- One of four legs on which a spraying drone lands. It leans 21° from vertical, with its foot outward.
- Datum: the skid's axis. Distances run up along the leg.
- Foot: a socket of 18.2 mm bore, from its floor at 11 to its mouth at 42.
- Brace fitting: slides on, M3 cross bolt at 112.
- Tank bracket: slides on, 18.2 mm bore, M3 cross bolt at 322.
- Top: a rigid socket of 18.2 mm bore, mouth at 461, floor at 487, M3 cross bolt at 477.
- All bolts run parallel to the skid.
- Load: 402 N straight up at the skid in a hard landing on one side. Count on no help from brace or tank.
- Wet grass, soil and crop chemicals.
- 600 a year.

Bending at the upper socket decides this leg. The mouth is 461 mm up a 21° slope, so the 402 N act on a lever of 461 × sin 21° = 165 mm and give 66 N m.

The fittings ask for 18 mm outside, which leaves the wall to choose. With 1.5 mm the section modulus is 296 mm³ and the stress 224 MPa, below the 275 or so at which 6061-T6 yields. With 1 mm it would be 309 MPa, and the leg would stay bent.

The leg is drawn tube, sawn to 476 mm so that it reaches both socket floors, then anodised. Three 3.4 mm holes go through both walls, at 101, 311 and 466 mm from the lower end. They run parallel to the skid, so they lie on the neutral line of this bending and cost it almost nothing.

The model, in FreeCAD:

```python
"""Front leg. x runs up the leg from its lower end, 11 mm above the skid's axis; y is parallel to the skid."""

import FreeCAD as App
import Part
from FreeCAD import Vector

CLEAR = {3: 3.4, 4: 4.5, 5: 5.5}
LEG_D, LEG_WALL = 18, 1.5
SKID_SEAT = 11  # where the tubes end in their tees
LEG_L, BRACE_AT, BRACKET_AT = 476, 112, 322
FOOT_PIN = 10

TOP, SIDE = Vector(0, 0, 1), Vector(0, 1, 0)
ALONG = Vector(1, 0, 0)
LEG_HOLES = [BRACKET_AT - SKID_SEAT, LEG_L - FOOT_PIN, BRACE_AT - SKID_SEAT]

outside = Part.makeCylinder(LEG_D / 2, LEG_L, Vector(0, 0, 0), ALONG)
inside = Part.makeCylinder(LEG_D / 2 - LEG_WALL, LEG_L + 2, Vector(-1, 0, 0), ALONG)
leg = outside.cut(inside)

# cross holes through both walls
for x in LEG_HOLES:
    leg = leg.cut(Part.makeCylinder(CLEAR[3] / 2, 2 * LEG_D, Vector(x, -LEG_D, 0), SIDE))

result = leg
Part.show(result)
```
